Removable front of a clear gel-casting box. It presses on a sealing cord. Datum: mid-width, lower edge, inner face.

- The box front is 206 wide and 183 high. The cord needs a smooth face. Two lands on the box, 20 wide and 7 high at the screws, and the stack of glass plates inside it stop the plate 0.5 in front of the box.
- Four clamp jaws, 44 high, centred at heights 50 and 141, reach in to 97 from mid-width. Their lips, 2 wide and 40 long, centred at 98, press with 42 N each, 4 mm in front of the inner face. They stand 1.5 proud of the jaws and must not slide off sideways.
- Two M5 x 20 thumb screws with 13 mm heads, at height 5 and 36.5 either side, need 10 mm of thread beyond the plate. They carry its weight and are only slackened to free it.
- A hose port with M5 thread goes in at mid-width, height 11.5. It reaches 8 mm in, and seals with a 4 x 1 O-ring on its 4 mm neck.
- 30 N of liquid pushes outwards; 45 °C, detergent.
- 500 a year.

The port asks for more than 8 mm of plate and the screws allow 10, so it is 9 mm cast acrylic, clear for reading the level.

Everything is milled from the front, so the inner face keeps its smooth cast surface for the cord. Each jaw gets a recess 7 in from the edge, 57 high and 4.2 deep. A groove 4 wide and 0.8 deeper takes the lip, and its outer rim stops the clamp from sliding off. Behind the lip 4 mm remain.

The notches are open at the bottom, 8 wide and 7.5 high. Their round ends rest on the 5 mm screws and set the plate's height. With the screws slackened, the plate lifts up off them.

The port's hole has a counterbore of 5.6 mm. That leaves 0.8 mm round the neck for the 1 mm O-ring, a 20% squeeze, and a cone leads the ring in. Hole and counterbore are cut in one clamping, so they are in line.

The part in OpenSCAD (millimetres):

```openscad
// Face plate.

$fn = 96;

PLATE_W = 180;
PLATE_H = 160;
PLATE_PLAY = 1;
ROOM_W = PLATE_W + 2 * PLATE_PLAY;
ROOM_H = PLATE_H + PLATE_PLAY;
SIDE_T = 12;
FLOOR_T = 22;
FACE_T = 9;
WIDTH = ROOM_W + 2 * SIDE_T;
HEIGHT = FLOOR_T + ROOM_H;
FACE_GAP = 0.5;  // where the stack and the lands stop the face plate; with no stack the clamps draw its top on to the rim
THREAD = 5;
PORT_Z = 11.5;
GLAND_D = 5.6;
GLAND_L = 1.6;
GLAND_MOUTH = 6.1;  // leads the O-ring in
GLAND_CONE = 60;
SCREW_X = 36.5;
SCREW_Z = 5;
NOTCH_W = 8;
NOTCH_H = SCREW_Z + THREAD / 2;  // their round ends hang the face plate on the screws, level with the rim
LIP_Y = 5;
SEAT_PITCH = 91;
SEAT_DEPTH = 7;
CLAMP_Y = 0.5;
RECESS_L = 57;
RECESS_R = 3.5;
CATCH_W = 4;  // grooves that keep the jaws' lips
CATCH_DEPTH = 0.8;
RECESS_DEPTH = FACE_T + FACE_GAP + CLAMP_Y - LIP_Y - CATCH_DEPTH;

eps = 0.01;

// upright slot, length between the centres of its round ends
module slot(length, width) {
    hull()
        for (y = [-length / 2, length / 2])
            translate([0, y]) circle(d = width);
}

module profile() {
    difference() {
        translate([-WIDTH / 2, 0]) square([WIDTH, HEIGHT]);
        for (x = [-SCREW_X, SCREW_X])  // open notches: the screws need only be slackened
            translate([x, 0]) slot(2 * NOTCH_H - NOTCH_W, NOTCH_W);
        translate([0, PORT_Z]) circle(d = THREAD);
    }
}

module gland() {
    slope = tan(GLAND_CONE / 2);
    rotate_extrude()
        polygon([
            [0, -GLAND_L],
            [GLAND_D / 2, -GLAND_L],
            [GLAND_D / 2, -(GLAND_MOUTH - GLAND_D) / 2 / slope],
            [GLAND_MOUTH / 2 + eps * slope, eps],
            [0, eps]
        ]);
}

// cuts a profile into the front, at the four seats
module seats(pitch_x, depth) {
    for (x = [-pitch_x / 2, pitch_x / 2], y = [-SEAT_PITCH / 2, SEAT_PITCH / 2])
        translate([x, HEIGHT / 2 + y, -depth])
            linear_extrude(depth + eps) children();
}

rotate([90, 0, 0])
    difference() {
        linear_extrude(FACE_T) profile();
        translate([0, 0, FACE_T]) {
            translate([0, PORT_Z, 0]) gland();
            // recesses for the front jaws
            seats(WIDTH, RECESS_DEPTH)
                offset(r = RECESS_R)
                    square([2 * (SEAT_DEPTH - RECESS_R), RECESS_L - 2 * RECESS_R], center = true);
            // grooves for their lips
            seats(WIDTH - 2 * SEAT_DEPTH + CATCH_W, RECESS_DEPTH + CATCH_DEPTH)
                slot(RECESS_L - 2 * RECESS_R, CATCH_W, $fn = 48);
        }
    }
```
